Fixed axle for a light flywheel; the wheel turns on it and the axle stands still. Datum is the end face of the post's boss, on the wheel's side.

Behind datum is a 3.1 mm hole, 19 mm long and open at both ends, with its mouth countersunk to 3.6 mm. The axle is bonded there and must stop at a set depth. In front, two ball bearings, 3 mm bore and 3 mm wide, sit side by side, the first starting 2 mm from datum. Their inner rings are 4.2 mm outside. Only these may be touched, and they slip on dry. A standard DIN 6799 clip, size 1.9, keeps them on. The wheel's hub closes 10 mm from datum.

A careless hand may put 50 N sideways on the bearings. Steam is about. We build 50,000 engines a year, one axle each.

Steam calls for stainless, and 304 heads well from wire. The shank is 3 mm and fills the hole's length, with 1.5 mm showing at the far side.

A collar, 4 mm across and 2 mm long, does three jobs: it sets the depth, covers the glued mouth and spaces the first bearing. It is smaller than the inner ring, so it can't rub the shield.

The journal is 2.99 mm, so the rings slip on. The clip's groove, 1.9 mm across and 0.55 mm wide, starts 0.1 mm past the bearings. The clip is 0.5 mm thick and can shift 0.05 mm in it, so the float is 0.15 mm in all. The tip ends 9.65 mm from datum, clear of the hub's floor.

With 50 N at the far end of the bearings, 8 mm out, the shank at the boss sees 400 / 2.65 = 151 MPa, under the steel's yield of about 205 MPa.

Cold heading forms shank and collar without waste. Journal, shoulder and groove are then turned in one chucking, so they run true.

The part in OpenSCAD (millimetres):

```openscad
// Axle. From its outer end, at z = 0: the shank in the post, the collar, and the journal with the clip's groove.
//
// The datum, the end face of the post's boss, lies at z = 20.5, under the collar.

$fn = 96;

LEAD_IN = 0.3;
POST_Y = -25;
BOSS_REACH = 9.5;
AXLE_D = 3;
AXLE_PROUD = 1.5;
COLLAR_D = 4;  // between post and bearing; it touches the inner ring only
JOURNAL_D = 2.99;  // the standing inner rings slip on dry, between collar and clip
END_FLOAT = 0.1;
GROOVE_D = 1.9;  // for a DIN 6799 clip 1.9
GROOVE_W = 0.55;
STUB_L = 1;
BEARINGS = 2;
BEARING_W = 3;
WHEEL_Y = -13.5;
SEAT_L = BEARINGS * BEARING_W;
AXLE_Y = POST_Y - BOSS_REACH - AXLE_PROUD;
COLLAR_AT = AXLE_PROUD + 2 * BOSS_REACH;
JOURNAL_AT = WHEEL_Y - AXLE_Y;
GROOVE_AT = JOURNAL_AT + SEAT_L + END_FLOAT;
AXLE_L = GROOVE_AT + GROOVE_W + STUB_L;

module axle() {
    rotate_extrude()
        polygon([
            // shank
            [0, 0],
            [AXLE_D / 2 - LEAD_IN, 0],
            [AXLE_D / 2, LEAD_IN],
            [AXLE_D / 2, COLLAR_AT],
            // collar
            [COLLAR_D / 2, COLLAR_AT],
            [COLLAR_D / 2, JOURNAL_AT],
            // journal
            [JOURNAL_D / 2, JOURNAL_AT],
            [JOURNAL_D / 2, GROOVE_AT],
            // groove
            [GROOVE_D / 2, GROOVE_AT],
            [GROOVE_D / 2, GROOVE_AT + GROOVE_W],
            // stub
            [JOURNAL_D / 2, GROOVE_AT + GROOVE_W],
            [JOURNAL_D / 2, AXLE_L - LEAD_IN],
            [JOURNAL_D / 2 - LEAD_IN, AXLE_L],
            [0, AXLE_L]
        ]);
}

axle();
```
